This plate joins a bag gripper to a robot's tool flange, an ISO 9409-1-125-6-M10 face with an 80 mm recess 8 mm deep, a 10 mm dowel and threads 16 mm deep. From the flange's centre, two beams 40 mm wide run underneath at 155 mm to either side, each with M8 threads 85 mm fore and aft. Between them hang an air cylinder, on two M8 screws 22 mm either side of centre, and two control units 100 mm out, each on M6 screws 55 mm fore and aft. All of these are screwed from above, partly under the flange. The dowel stands 62.5 mm from the centre, toward one of the beams. As the flange turns, a gauge on the robot's wrist passes 3 mm above the plate, out to 138 mm from the centre. Gripper and bag weigh 70 kg and see about 2 g. Every kilogram here costs payload. 400 a year.

Mass at the flange counts against payload, so the plate is aluminium 6061-T6, milled to 20 mm from thicker stock.

Bending does not set the thickness. Half the load at 2 g is 0.7 kN, about 100 mm outside the flange's screws. On a section 230 x 20 that is some 5 MPa. The screws set it. The M10 heads sink 10 mm into the underside and leave 10 mm beneath them, so M10 x 25 screws reach 15 mm into the 16 mm flange and the lower face stays clear.

A pilot of 79.96 mm, 5 mm high, centres the plate in the flange, and a reamed 10 mm hole takes the dowel and clocks it. The cylinder's screws lie inside that pilot, so their heads are sunk below the flange. The control units' heads lie 114 mm out, where the wrist's gauge passes, so they are sunk flush. The beams' heads stand 8 mm proud, but no nearer than 170 mm.

At 350 mm the plate ends flush with the beams' outer sides. Its 230 mm depth leaves 30 mm beyond their screws.

CAD program (build123d, mm):

```python
"""Top plate."""

import math
from functools import cache
from typing import NamedTuple
from build123d import *

WAYS = {"+X": (1, 0, 0), "-X": (-1, 0, 0), "+Y": (0, 1, 0), "-Y": (0, -1, 0), "+Z": (0, 0, 1), "-Z": (0, 0, -1)}
PITCH = {3: 0.5, 4: 0.7, 5: 0.8, 6: 1, 8: 1.25, 10: 1.5, 12: 1.75, 16: 2, 18: 1.5, 24: 1.5}


def spot(way, level, a=0, b=0):
    """The plane that looks along way at that level; a and b are its origin's other two coordinates, in order."""
    origin = {"X": (level, a, b), "Y": (a, level, b), "Z": (a, b, level)}[way[1]]
    return Plane(origin, (0, 1, 0) if way[1] == "X" else (1, 0, 0), WAYS[way])


def polar(radius, angle, centre=(0, 0)):
    return centre[0] + radius * math.cos(math.radians(angle)), centre[1] + radius * math.sin(math.radians(angle))


def ring(radius, count, first=0, centre=(0, 0)):
    return tuple(polar(radius, first + 360 * k / count, centre) for k in range(count))


def grid(across, along):
    return tuple((a, b) for a in across for b in along)


class Holes(NamedTuple):
    """Like holes that open toward way at level. sink: diameter and height of a counterbore above that level."""
    way: str
    level: float
    points: tuple
    d: float
    depth: float
    kind: str = "through"  # through, blind, tap, tap through, ream, ream to floor, ream through
    sink: tuple = ()
    fine: float = 0  # a thread's pitch, if it isn't the usual one

    @property
    def pitch(self):
        return self.fine or PITCH.get(self.d, 0)

    @property
    def core(self):
        """The drill's diameter."""
        return self.d - (self.pitch if "tap" in self.kind else 0.2 if "ream" in self.kind else 0)

    @property
    def run_out(self):
        """How much deeper than its tap or reamer a blind hole is drilled."""
        return {"tap": 3 * self.pitch, "ream": 1}.get(self.kind, 0)

    def planes(self, lift=0):
        return [spot(self.way, self.level, *p).offset(lift) for p in self.points]


def oblong(x0, x1, y0, y1, corner=0):
    return (x0, y0, corner), (x1, y0, corner), (x1, y1, corner), (x0, y1, corner)


def centred(wide, high, corner=0, at=(0, 0)):
    return oblong(at[0] - wide / 2, at[0] + wide / 2, at[1] - high / 2, at[1] + high / 2, corner)


PLAY = 0.04
TOOL_RING = ring(62.5, 6, 30)
TOOL_DOWEL = ((62.5, 0),)
TOOL_PILOT = 80
TOP_PLATE = (350, 230, 20)
BEAM_X = 155
TOP_RIM, PILOT_HIGH = centred(*TOP_PLATE[:2], 8), 5
BEAM_SCREWS = (-85, 85)
PAD_MOUNT = grid([-22, 22], [0])
VALVE_X = 100
VALVE_SCREWS = grid([0], [-55, 55])
TOP_PLATE_HOLES = (Holes("-Z", -10, TOOL_RING, 11, 10, sink=(18, 10)), Holes("+Z", 0, TOOL_DOWEL, 10, TOP_PLATE[2], "ream through"),
                   Holes("+Z", 0, grid([-BEAM_X, BEAM_X], BEAM_SCREWS), 9, TOP_PLATE[2]), Holes("+Z", -8, PAD_MOUNT, 9, 12, sink=(15, 13)),
                   Holes("+Z", -6, grid([-VALVE_X, VALVE_X], [y for _, y in VALVE_SCREWS]), 6.6, TOP_PLATE[2] - 6, sink=(11, 6)))
ADD, CUT = Mode.ADD, Mode.SUBTRACT


def outline(points):
    """A face through corners (x, y), each with an optional radius, or a chamfer if that is negative."""
    corners = []
    for before, here, after in zip([points[-1], *points], points, [*points[1:], points[0]]):
        p, size = Vector(here[:2]), here[2] if len(here) > 2 else 0
        u, v = (Vector(before[:2]) - p).normalized(), (Vector(after[:2]) - p).normalized()
        half = math.acos(max(-1, min(1, u.dot(v)))) / 2
        reach = size / math.tan(half) if size > 0 else -size
        crown = p + (u + v).normalized() * (size / math.sin(half) - size) if size > 0 else None
        corners.append((p + u * reach, crown, p + v * reach))
    edges = []
    for (a, crown, b), following in zip(corners, corners[1:] + corners[:1]):
        if (b - a).length > 1e-6:
            edges.append(Edge.make_line(a, b) if crown is None else Edge.make_three_point_arc(a, crown, b))
        if (following[0] - b).length > 1e-6:
            edges.append(Edge.make_line(b, following[0]))
    face = Face(Wire(edges))
    return face if face.normal_at().Z > 0 else Face(Wire([e.reversed() for e in edges[::-1]]))


def prism(points, high, at=Plane.XY, mode=ADD):
    extrude(at * outline(points), high, dir=at.z_dir, mode=mode)


def turned(points, at=Plane.XY, mode=ADD):
    """Revolves a profile of (radius, z) about the plane's normal."""
    revolve(at * (Plane.XZ * outline(points)), Axis(at.origin, at.z_dir), mode=mode)


def disc(radius, z0, z1, at=Plane.XY, mode=ADD, bore=0):
    turned(oblong(bore, radius, z0, z1), at, mode)


def drill(*patterns):
    """Cuts Holes."""
    for h in patterns:
        r, core, floor = h.d / 2, h.core / 2, -h.depth - h.run_out
        top = [(0, h.sink[1]), (h.sink[0] / 2, h.sink[1]), (h.sink[0] / 2, 0)] if h.sink else [(0, 0)]
        pilot = [(core, -h.depth), (core, floor)] if h.run_out else []
        cutter = Solid.revolve(Plane.XZ * outline([*top, (r, 0), (r, -h.depth), *pilot, (0, floor)]), 360, Axis.Z)
        with Locations(*h.planes()):
            add(cutter, mode=CUT)


@cache
def make_top_plate():
    with BuildPart() as plate:
        prism(TOP_RIM, TOP_PLATE[2], spot("-Z", 0))
        disc((TOOL_PILOT - PLAY) / 2, 0, PILOT_HIGH)
        drill(*TOP_PLATE_HOLES)
    return plate.part


result = make_top_plate()
```
